A hand lever tightens this bolt to clamp a rotary table's platter. Heights are from the body's pad, which has an M10 thread 22 mm deep. The bolt passes through a block with an 11 mm hole and pulls on a 0.5 mm shim, 16 mm across, whose top is at 21.5 mm. The platter's face is at 42 mm and the bolt must stay below it. The lever is separate: 13 mm thick, with an M8 stud 9 mm long and a 10.5 mm shoulder that needs a flat seat; from there it widens to its 13 mm over 18 mm. It swings level and must clear the shim. A user pulls 150 N at 65 mm from the bolt's axis, several times an hour, in oil and chips. There are two to a table, so 3,000 a year.

The pull gives 9.75 Nm, or roughly 9.75 / (0.2 x 0.010) = 4.9 kN in the bolt. On an M10 thread's 58 mm² that is 84 MPa, so plain C45, turned from bar and chromed, is ample.

The stud is 38 mm long and reaches 16.5 mm into the pad's thread, over one and a half diameters, which spares the iron under daily use. Only the last 22 mm are threaded.

The head is 16 mm across, like the shim, and 17.5 mm tall, so it ends 3 mm under the platter's face. The lever's hole crosses it 8 mm up, which holds a 13 mm lever 1.5 mm above the shim. An 11 mm spot face, 6 mm from the axis, gives the lever's shoulder its flat seat. The M8 thread runs right through, so the tap has a clear way out.

The part in build123d (millimetres):

```python
"""Clamp bolt. Z = 0 is the head's underside, 21.5 mm above the body's pad."""

from build123d import *

EDGE = 0.5
KNOB_D = 16
BOLT_HEAD = 17.5
BOLT_STUD = 38
LEVER_AT = 8
LEVER_SEAT = 6
LEVER_SPOT = 11
DOWN = (Align.CENTER, Align.CENTER, Align.MAX)
CUT = Mode.SUBTRACT


def radial(d, angle, z):
    """A place on a round face, with its Z pointing outward."""
    return Rot(Z=angle) * Pos(d / 2, 0, z) * Rot(Y=90)


def step(d, z0, z1, c0=0, c1=0):
    """One diameter of a turned outline, with its chamfers (negative in a bore)."""
    return [(d - 2 * c0, z0)] * bool(c0) + [(d, z0 + abs(c0)), (d, z1 - abs(c1))] + [(d - 2 * c1, z1)] * bool(c1)


def turned(outside, inside=None, mode=Mode.ADD):
    """Revolves what lies between two outlines of (diameter, z), both with z rising."""
    inside = inside or [(0, outside[0][1]), (0, outside[-1][1])]
    with BuildSketch(Plane.XZ) as section:
        Polygon([(d / 2, z) for d, z in outside + inside[::-1]], align=None)
    revolve(section.sketch, Axis.Z, mode=mode)


def drilled(d, depth):
    Cylinder(d / 2, depth, align=DOWN, mode=CUT)


BOLT = step(10, -BOLT_STUD, 0, 1) + step(KNOB_D, 0, BOLT_HEAD, EDGE, EDGE)

with BuildPart() as bolt:
    turned(BOLT)
    with Locations(radial(KNOB_D, 0, LEVER_AT)):
        drilled(LEVER_SPOT, KNOB_D / 2 - LEVER_SEAT)
        drilled(8, KNOB_D)

result = bolt.part
```
